We need the body of a driven wheel for a floor vehicle, 600 a year. All positions are from the wheel's mid-plane.

A TPU tyre, 125 mm outside and 39 wide, is moulded onto it, centred; leave at least 6 mm of TPU. Two 6004 bearings (20 x 42 x 12) sit side by side from 11 inboard to 13 outboard, on a fixed axle whose 25 mm collar runs inboard from them.

A chain sprocket 5.3 thick, bore 29, lies with its outboard face 25.85 inboard. It has six 4.5 mm holes on a 37 mm circle, for M4 x 12 screws from inboard. From the sprocket to 21.5 inboard, anything wider than 44.67 mm fouls the chain or its guard.

The wheel carries 300 N and 11 N m at peak, on dry, dusty floors.

Everything here is round about one axis, so I turn it from C45 and drill the sprocket's threads afterwards.

The rim is 112 mm, which leaves 6.5 mm of TPU. Two grooves, 6 wide and 1.5 deep, key the tyre against sliding sideways. The rim is knurled, phosphated and primed for the bond.

The bearing seat is bored 0.02 under 42 for a press fit. A shoulder stops the outer rings inboard, and a circlip groove holds them outboard. Inboard of the shoulder the bore is 26, clear of the axle's 25 mm collar.

A 44 mm neck passes inside the chain. A spigot of 28.96, 4 long, centres the sprocket, and six M4 threads drive it: 11 N m at 18.5 mm radius is about 100 N a screw. The screws enter 6.7 mm, and the drilled holes end in solid steel before the shoulder.

CAD program (build123d, mm):

```python
"""Wheel hub, z outboard, the wheel's mid-plane on z = 48. Its rim is grooved, knurled, phosphated and primed with bonding agent before the tyre is moulded on."""

import math
from build123d import *

UP = (0, 0, 1)
DOWN = (0, 0, -1)
AFT = (0, 1, 0)
RIGHT = (1, 0, 0)
HIGH = (Align.CENTER, Align.CENTER, Align.MAX)
PITCH = {3: 0.5, 4: 0.7, 5: 0.8, 6: 1, 8: 1.25, 12: 1.75}
TAP_RUN, DRILL_RUN = 2, 4  # pitches of thread and of core hole past a screw's tip
LEAD_IN = 0.5
WHEEL_BEARING = (20, 42, 12)
SEAT_N7 = -0.02
WHEEL_D, WHEEL_W, TRACK, RIM_D = 125, 40, 240, 112
RIM_GROOVE, RIM_GROOVES = (RIM_D - 3, 6), (-13, 7)  # floor, width and lower edges of the grooves that key the tyre
FRAME_HALF = 72
WHEEL_Z = TRACK / 2 - FRAME_HALF
BEARING_Z = WHEEL_Z - 11
CHAIN_Z = 19.5
WHEEL_TEETH = 18
TOOTH_W = 5.3
SPROCKET_BORE, SPROCKET_PCD, HUB_NECK = 29, 37, 44  # ISO 606 allows 44.67 beside 18 teeth


def at(x, y, z, up=UP, along=None):
    """A place whose z points along up."""
    return Location(Plane((x, y, z), x_dir=along or (AFT if abs(up[0]) == 1 else RIGHT), z_dir=up))


def ring_of(pcd, count, start=0):
    return [(pcd / 2 * math.cos(a), pcd / 2 * math.sin(a)) for a in (math.radians(start + 360 * k / count) for k in range(count))]


def patch(x0, x1, y0, y1, radius=0, mode=Mode.ADD):
    """A rectangle between two x and two y."""
    with Locations(((x0 + x1) / 2, (y0 + y1) / 2)):
        if radius:
            RectangleRounded(abs(x1 - x0), abs(y1 - y0), radius, mode=mode)
        else:
            Rectangle(abs(x1 - x0), abs(y1 - y0), mode=mode)


def outline(*points, mode=Mode.ADD):
    """A polygon through points in either sense."""
    turn = sum(a[0] * b[1] - a[1] * b[0] for a, b in zip(points, points[1:] + points[:1]))
    Polygon(*(points if turn > 0 else points[::-1]), align=None, mode=mode)


def blind_threads(m, screw_in, places):
    """Tapped holes for screws that enter screw_in deep, with the core hole and the drill's point beyond."""
    core, drilled = m - PITCH[m], screw_in + DRILL_RUN * PITCH[m]
    with Locations(*places):
        Cylinder(m / 2, screw_in + TAP_RUN * PITCH[m], align=HIGH, mode=Mode.SUBTRACT)
        Cylinder(core / 2, drilled, align=HIGH, mode=Mode.SUBTRACT)
        with Locations((0, 0, -drilled)):
            Cone(0, core / 2, core / 2 / math.tan(math.radians(59)), align=HIGH, mode=Mode.SUBTRACT)


def stepped(start, *steps, edge=LEAD_IN, bore=False):
    """The (diameter, z) outline of steps (diameter, up to z) from z = start, with its free edges chamfered."""
    points, sign = [], 1 if bore else -1
    for k, (d, end) in enumerate(steps):
        before, after = (0 <= j < len(steps) and sign * (steps[j][0] - d) < 0 for j in (k - 1, k + 1))
        points += [(d, start)] if before else [(d + 2 * sign * edge, start), (d, start + edge)]
        points += [(d, end)] if after else [(d, end - edge), (d + 2 * sign * edge, end)]
        start = end
    return points


def half_section(outside, bore=None):
    """The sketch that a turned piece is revolved from."""
    bore = bore or [(0, outside[0][1]), (0, outside[-1][1])]
    with BuildSketch(Plane.XZ) as section:
        outline(*[(d / 2, z) for d, z in outside + bore[::-1]])
    return section.sketch


def groove(d, width, z, to):
    """A groove from z up, between its floor d and the diameter to."""
    with BuildSketch(Plane.XZ) as section:
        patch(d / 2, to / 2, z, z + width)
    revolve(section.sketch, Axis.Z, mode=Mode.SUBTRACT)


BEARING_END = BEARING_Z + 2 * WHEEL_BEARING[2]
SPROCKET_SCREWS = ring_of(SPROCKET_PCD, 6, 180 / WHEEL_TEETH)  # each under a tooth
HUB_FACE, HUB_SCREW_IN = CHAIN_Z + TOOTH_W / 2, 12 - TOOTH_W
WHEEL_HUB = (stepped(HUB_FACE - 4, (SPROCKET_BORE - 0.04, HUB_FACE), (HUB_NECK, WHEEL_Z - WHEEL_W / 2), (RIM_D, WHEEL_Z + WHEEL_W / 2), edge=0.4),
             stepped(HUB_FACE - 4, (26, BEARING_Z - 1), (36, BEARING_Z), (WHEEL_BEARING[1] + SEAT_N7, WHEEL_Z + WHEEL_W / 2), edge=0.4, bore=True))
HUB_GROOVE = (44.5, 1.85, BEARING_END)  # DIN 472 42

with BuildPart() as hub:
    revolve(half_section(*WHEEL_HUB), Axis.Z)
    groove(*HUB_GROOVE, WHEEL_BEARING[1] - 2)
    for z in RIM_GROOVES:
        groove(*RIM_GROOVE, WHEEL_Z + z, WHEEL_D)
    blind_threads(4, HUB_SCREW_IN, [at(x, y, HUB_FACE, DOWN) for x, y in SPROCKET_SCREWS])

result = hub.part
```
